- Holds a removable dirt trap in a gauge's gas tube, and lets gas through to it. Distances run from the trap's end face toward the port.
- Trap: a turned 316L baffle, 9.5 mm across, with a solid 5.5 mm core and an open helical groove round it. A 3 mm stem stands on the end face, toward the port. Screen and baffle stay together for good.
- Tube bore: 9.6 mm up to 3.1 mm, widening to 10.2 mm from 4.1 to 12.0 mm, then a 45° flank back to 9.6 mm at 12.3 mm. Beyond this land it is 10.2 mm to the port.
- The trap is pushed in from the port and must stay by itself. A technician draws it out with pliers on the stem, without other tools.
- Chlorine, oxygen plasma and deposits, in vacuum, at up to 100 °C. Nothing may shed particles or trap oil.
- 3,000 a year, plus spares.

The trap must click in, stay, and come out with a pull, so the screen is also its spring. I laser-cut it from 0.4 mm 316L strip in spring temper, bend it, and spot-weld it to the baffle's core.

The disc is 9.3 mm across, with a 3.2 mm hole for the stem. Gas passes through six 1 mm holes and the slots that the tabs leave.

Three tabs, 2.4 mm wide with 10 mm of straight length, are bent 87° toward the port, so they lean outward and trail on the way in. Their tips end 11.9 mm from the trap's face, 0.1 mm short of the flank. Past the land they spring out 0.3 mm and still press on the groove. The 45° flank holds them, yet folds them inward when the stem is pulled.

Passing the land bends each tab 0.47 mm: 3 × 193,000 × 0.4 × 0.47 / (2 × 12²) = 380 MPa, with the bend counted in the lever. Soft 316L, which yields near 170 MPa, would stay bent.

The part in build123d (millimetres):

```python
"""Screen. Its three tabs spring 0.3 out behind the tube's land, and are drawn 0.15 into the groove that they press on"""

from build123d import *

SCREEN_D, SCREEN_T, SCREEN_BORE, MESH_D, MESH_R = 9.3, 0.4, 3.2, 1, 3.65
TAB_ROOT, TAB_W, TAB_R, TAB_BEND, TAB_L = 2.6, 2.4, 4 * SCREEN_T, 87, 10


def screen_disc(tab=0):
    with BuildSketch() as disc:
        Circle(SCREEN_D / 2)
        Circle(SCREEN_BORE / 2, mode=Mode.SUBTRACT)
        with PolarLocations(TAB_ROOT - 0.4, 3):  # reliefs beside the tabs
            Rectangle(3, TAB_W + 1, align=(Align.MIN, Align.CENTER), mode=Mode.SUBTRACT)
            Rectangle(0.4 + tab, TAB_W, align=(Align.MIN, Align.CENTER))
        for start in (48, 72):
            with PolarLocations(MESH_R, 3, start):
                Circle(MESH_D / 2, mode=Mode.SUBTRACT)
    return disc.sketch


with BuildPart() as tab:
    with BuildSketch(Plane.YZ.offset(TAB_ROOT)):
        Rectangle(TAB_W, SCREEN_T, align=(Align.CENTER, Align.MIN))
    revolve(axis=Axis((TAB_ROOT, 0, SCREEN_T + TAB_R), (0, -1, 0)), revolution_arc=TAB_BEND)
    extrude(tab.faces().sort_by(Axis.Z)[-1], TAB_L)
with BuildPart() as screen:
    extrude(screen_disc(), SCREEN_T)
    with PolarLocations(0, 3):
        add(tab.part)

result = screen.part
```
